We need the top of a drone motor's rotor. It joins shaft, magnet ring and propeller, and should draw cooling air up through the windings. Heights are from the propeller's seat, downward.

- Shaft: 3.99 mm, pressed in; it stands 3 mm above the seat to centre the propeller.
- Propeller: two M3 screws, 10 mm either side of the axis.
- Steel ring: 47.5 mm bore, 50 mm outside, its top edge 6 mm down, bonded on.
- A shim on the upper bearing's inner ring lies 8.5 mm down; the cap rests on it. That ring is 5.6 mm across.
- Windings reach up to 7.7 mm down, between radii 13 and 19.5 mm.
- Thrust 25 N, torque 0.5 N m and for seconds 0.9 N m, up to 8,880 rpm, in dusty air.
- 18,000 a year.

One piece has to be hub, fan and flange, so I die-cast it in aluminium and machine only the threads and what must run true. Spigot and shaft bore are cut in one chucking, and the propeller's seat is faced from the spigot.

A 1.5 mm disc carries twelve vanes underneath. Between them, twelve slots about 8 mm wide pierce the rim. Above the steel ring they leave some 420 mm² for air thrown outward. The slots are open at the bottom, so the die needs no slides, and each vane runs into a rim post and stiffens it. The vanes end 6 mm down, 1.7 mm above the windings.

The 47.46 mm spigot centres the ring. The shaft's bore is 3.97 mm, a 0.02 mm press over 8.5 mm. A narrow nose rests on the shim and stays within the bearing's inner ring. Two bosses give the M3 screws 6 mm of thread; the peak torque loads each with 0.9 / 0.02 = 45 N.

The model, in CadQuery:

```python
"""Fan cap. Heights run up from the underside of the motor's base; the propeller's seat is at z = 30."""

import cadquery as cq

CAST_STOCK = 0.5
BELL_D = 50
FLUX_WALL = 1.25
FAN_Z = 24
BELL_TOP = 30
BOSS_H = 21
SHAFT_D = 4
SHIM = 0.5
PRESS = 0.02
GROUND_D = SHAFT_D - 0.01  # the shaft is pushed through its bearings by hand
CAP_SPIGOT_Z = BOSS_H + SHIM
CAP_SPIGOT_D = BELL_D - 2 * FLUX_WALL - 0.04
FAN_SLOT = 7.5
PROP_SCREW = 10


def revolved(*corners):
    """A solid about z from corners (r, z)."""
    return cq.Workplane("XZ").polyline(corners).close().revolve(360, (0, 0, 0), (0, 1, 0))


CAP_HOLES = [(PROP_SCREW, 0), (-PROP_SCREW, 0)]
CAP_DISC_Z = BELL_TOP - 1.5

r, low = BELL_D / 2, CAP_SPIGOT_Z - CAST_STOCK
part = revolved((r - 3.4, CAP_DISC_Z), (r - 2.9, low), (r - 0.25, low), (r, CAP_DISC_Z))

slot = (
    cq.Workplane("YZ", origin=(r - 5, 0, 0))
    .polyline([
        (-FAN_SLOT / 2 - 0.5, low),
        (FAN_SLOT / 2 + 0.5, low),
        (FAN_SLOT / 2, CAP_DISC_Z),
        (-FAN_SLOT / 2, CAP_DISC_Z),
    ])
    .close()
    .extrude(6)
)
for angle in range(15, 360, 30):  # twelve air slots
    part = part.cut(slot.rotate((0, 0, 0), (0, 0, 1), angle))

disc = revolved(
    (0, low), (2.6, low), (2.75, low + 1), (4.2, low + 1), (4.6, CAP_DISC_Z),
    (r, CAP_DISC_Z), (r - 0.1, BELL_TOP), (0, BELL_TOP),
).edges(">Z").fillet(0.6)

# fan vanes
vanes = (
    cq.Workplane("XY", origin=(0, 0, CAP_DISC_Z))
    .polarArray(18.5, 0, 360, 12)
    .rect(8.4, 1.7)
    .pushPoints(CAP_HOLES)
    .circle(7 / 2)
    .extrude(FAN_Z - CAP_DISC_Z, taper=3.5)
)
part = part.union(disc).union(vanes)

turned = revolved(
    (0, low), (r + 1, low), (r + 1, FAN_Z), (CAP_SPIGOT_D / 2, FAN_Z),
    (CAP_SPIGOT_D / 2, CAP_SPIGOT_Z), (0, CAP_SPIGOT_Z),
)
shaft = cq.Workplane("XY").circle((GROUND_D - PRESS) / 2).extrude(BELL_TOP)
screws = (
    cq.Workplane("XY", origin=(0, 0, BELL_TOP))
    .pushPoints(CAP_HOLES)
    .circle(3 / 2)
    .extrude(FAN_Z - BELL_TOP)
)

result = part.cut(turned).cut(shaft).cut(screws)
```
